Small brushed motors drive a quadcopter's propellers through one pair of gears each. This is the gear on the motor's shaft. Heights are in mm below the motor's lower face.

- The shaft is 1.0 in diameter and ends at 4.4.
- The mating gear is acetal: 65 teeth, module 0.3, 20° pressure angle, profile shift -0.3. It lies between 2.0 and 3.6.
- Centre distance 11.55.
- Torque up to 1.26 mN·m; up to 37,000 rpm under load.
- The teeth are greased once, at assembly.
- The pinion is pressed on from the shaft's end and must come to the same height every time, without a gauge.
- Nothing may touch the motor's face.
- 800,000 a year.

The centre distance settles the teeth: 2 x 11.55/0.3 - 65 = 12. A standard 12-tooth gear would be undercut at its roots. A profile shift of +0.3 just avoids that, since (17 - 12)/17 = 0.29, and it matches the mating gear's -0.3.

The load is small, 1.26/1.8 = 0.7 N at the teeth, so a moulded plastic gear will do. PA6 is tough and runs well against acetal.

The pinion is 3.8 mm long although the mating gear is only 1.6 mm wide. The extra length is for grip: 3 mm of bore, 0.95 mm in diameter, pressed on the 1.0 mm shaft. About 1 mm of plastic remains between the bore and the tooth roots. The bore ends at a 0.8 mm floor. The shaft meets it and sets the height, which leaves 1.4 mm to the motor.

The part in build123d (millimetres):

```python
"""Pinion. z = 0 is its closed lower end, 5.2 below the motor's lower face; z points up, to the motor."""

import math
from build123d import *

CUT = Mode.SUBTRACT
DRAFT = 1.0
MODULE = 0.3
PINION_TEETH = 12
SHIFT = 0.3
BACKLASH = 0.09
MOTOR_SHAFT = 1
PINION_WIDTH = 3.8
PINION_FLOOR = 0.8


def polar(radius, angle):
    return Vector(radius * math.cos(math.radians(angle)), radius * math.sin(math.radians(angle)))


def lean(height, draft=DRAFT):
    return abs(height) * math.tan(math.radians(draft))


def turned(profile):
    """A body of revolution about z from (diameter, z) points."""
    with BuildPart() as solid:
        with BuildSketch(Plane.XZ):
            Polygon(*[(d / 2, z) for d, z in profile], align=None)
        revolve(axis=Axis.Z)
    return solid.part


def pilot(d, mouth, bottom, draft=0):
    """A hole with a lead-in at its mouth; with draft, d is its diameter half way down."""
    way, taper = math.copysign(0.3, bottom - mouth), lean(bottom - mouth, draft)
    return turned([(0, mouth), (d + taper + 0.4, mouth), (d + taper, mouth + way), (d - taper, bottom), (0, bottom)])


def teeth(count, shift, thinning):
    """An involute spur gear's outline, 20 degrees, with a tooth on +x."""
    pressure, pitch = math.radians(20), MODULE * count / 2
    base, root, tip = pitch * math.cos(pressure), pitch + MODULE * (shift - 1.4), pitch + MODULE * (shift + 1)
    involute = lambda a: math.tan(a) - a
    thick = MODULE * (math.pi / 2 + 2 * shift * math.tan(pressure)) - thinning
    half = lambda r: math.degrees(thick / 2 / pitch + involute(pressure) - involute(math.acos(min(base / r, 1))))
    foot, step, edges = max(base, root), 360 / count, []
    for k in range(count):
        for side in (-1, 1):
            flank = [polar(r, k * step + side * half(r)) for r in (foot, (foot + tip) / 2, tip)]
            edges.append(Edge.make_three_point_arc(*flank))
            if foot > root:
                edges.append(Edge.make_line(polar(root, k * step + side * half(root)), flank[0]))
        edges.append(Edge.make_line(polar(tip, k * step - half(tip)), polar(tip, k * step + half(tip))))
        edges.append(Edge.make_line(polar(root, k * step + half(root)), polar(root, (k + 1) * step - half(root))))
    return Face(Wire(edges))


with BuildPart() as pinion:
    extrude(teeth(PINION_TEETH, SHIFT, BACKLASH / 3), PINION_WIDTH, dir=(0, 0, 1))
    add(pilot(MOTOR_SHAFT - 0.05, PINION_WIDTH, PINION_FLOOR), mode=CUT)

result = pinion.part
```
